We need a small platform for an action camera of up to 80 g on a racing quadcopter. It floats on four rubber damping balls and touches nothing else.

From the platform's centre, the balls sit at (±18.5, ±20) mm. They are stock parts for 6.5 mm holes in 1.5 mm plate, with 11 mm flanges, and hold the platform 5 mm above the roof of the craft. The battery starts 39 mm behind the centre, and propeller tips pass 32 mm to each side.

At full throttle the camera presses with 5.4 N. Pilots fix it with ties or a strap, so give them something to thread through. Keep it light, since it rides on top of the craft. Yearly need: 3,000.

The balls set both the hole pattern and the 1.5 mm thickness. Carbon-epoxy sheet, routed, keeps so thin a platform stiff.

The middle is 27 mm wide and 45 mm long, with four ears that reach out to the balls. Each ear has a 5.3 mm radius, which leaves 2 mm of rim round its hole. Overall it measures 47.6 x 50.6 mm, clear of battery and propellers.

Ribs run from the centre towards the ears, along the path of the load. Each is about 4.7 mm wide. A quarter of 5.4 N at a ball 27 mm from the centre gives 1.35 × 27 / (4.7 × 1.5² / 6) = 21 MPa, which is little for this sheet. The four windows between the ribs save mass and take the ties or strap.

The ball holes have a 0.3 mm lead-in on the underside, since the balls' flanges are pushed in from below: a lead-in on top would leave the 11 mm flanges a sharp edge to squeeze past. The platform is routed with this side up and turned over to be fitted. The plate is symmetric both ways and can't be fitted back to front.

The part in CadQuery (millimetres):

```python
"""Camera deck."""

import math

import cadquery as cq

PLATE_T = 1.5
LEAD_IN = 0.3  # at the lower mouths of the damper holes, where the balls' flanges enter
TIGHT_R = 0.8  # the smallest inside corner
DECK_W = 27
DECK_L = 45
DAMPER_PITCH_X, DAMPER_PITCH_Y = 37, 40
EAR_R, EAR_ROOT, EAR_BLEND = 5.3, 7.5, 1.5
DECK_HOLE = 6
DECK_END_WINDOW = [(2, 5.5, 2), (12.8, 17.8, 1)]
DECK_SIDE_WINDOW = [(9.6, 6.8, TIGHT_R), (5, 1.8, 1.5)]
DAMPER_HOLE = 6.5
QUARTERS = [(1, -1), (-1, -1), (-1, 1), (1, 1)]
DECK_EARS = [(sx * DAMPER_PITCH_X / 2, sy * DAMPER_PITCH_Y / 2) for sx, sy in QUARTERS]

ear_x, ear_y = DAMPER_PITCH_X / 2, DAMPER_PITCH_Y / 2
flank = ear_x + EAR_R - DECK_W / 2  # each ear's flank leaves the side at 45 degrees
bend_y = EAR_ROOT + flank + EAR_R * math.tan(math.radians(22.5))  # centre of the bend from flank to ear
notch_x = ear_x - math.sqrt(EAR_R**2 - (DECK_L / 2 - ear_y) ** 2)  # where the ear meets the deck's end


def on_bend(angle):
    """Point on the bend between an ear and its flank."""
    a = math.radians(angle)
    return (ear_x + EAR_R * math.cos(a), bend_y + EAR_R * math.sin(a))


# one quarter of the plate, mirrored to the whole
deck = (
    cq.Workplane("XY")
    .moveTo(0, 0)
    .lineTo(0, DECK_L / 2)
    .lineTo(notch_x, DECK_L / 2)
    .threePointArc((ear_x, ear_y + EAR_R), (ear_x + EAR_R, ear_y))
    .lineTo(ear_x + EAR_R, bend_y)
    .threePointArc(on_bend(-22.5), on_bend(-45))
    .lineTo(DECK_W / 2, EAR_ROOT)
    .lineTo(DECK_W / 2, 0)
    .close()
    .extrude(PLATE_T)
)
deck = (
    deck.edges("|Z")
    .edges(cq.selectors.BoxSelector((DECK_W / 2 - 1, 1, -1), (DECK_W / 2 + 1, DECK_L / 2 + 1, PLATE_T + 1)))
    .fillet(EAR_BLEND)
    .mirror("YZ", union=True)
    .mirror("XZ", union=True)
)

(x0, y0, r0), (x1, y1, r1) = DECK_END_WINDOW
end_window = (
    cq.Workplane("XY")
    .polyline([(x0, y0), (x1, y1), (-x1, y1), (-x0, y0)])
    .close()
    .extrude(PLATE_T)
    .edges("|Z and <Y")
    .fillet(r0)
    .edges("|Z and >Y")
    .fillet(r1)
)

(x0, y0, r0), (x1, y1, r1) = DECK_SIDE_WINDOW
side_window = (
    cq.Workplane("XY")
    .polyline([(x0, y0), (x1, y1), (x1, -y1), (x0, -y0)])
    .close()
    .extrude(PLATE_T)
    .edges("|Z and >X")
    .fillet(r0)
    .edges("|Z and <X")
    .fillet(r1)
)

deck = (
    deck.cut(cq.Workplane("XY").circle(DECK_HOLE / 2).extrude(PLATE_T))
    .cut(end_window)
    .cut(end_window.mirror("XZ"))
    .cut(side_window)
    .cut(side_window.mirror("YZ"))
)

result = (
    deck.faces("<Z")
    .workplane(origin=(0, 0, 0))  # from below
    .pushPoints(DECK_EARS)
    .cskHole(DAMPER_HOLE, DAMPER_HOLE + 2 * LEAD_IN, 90)
)
```
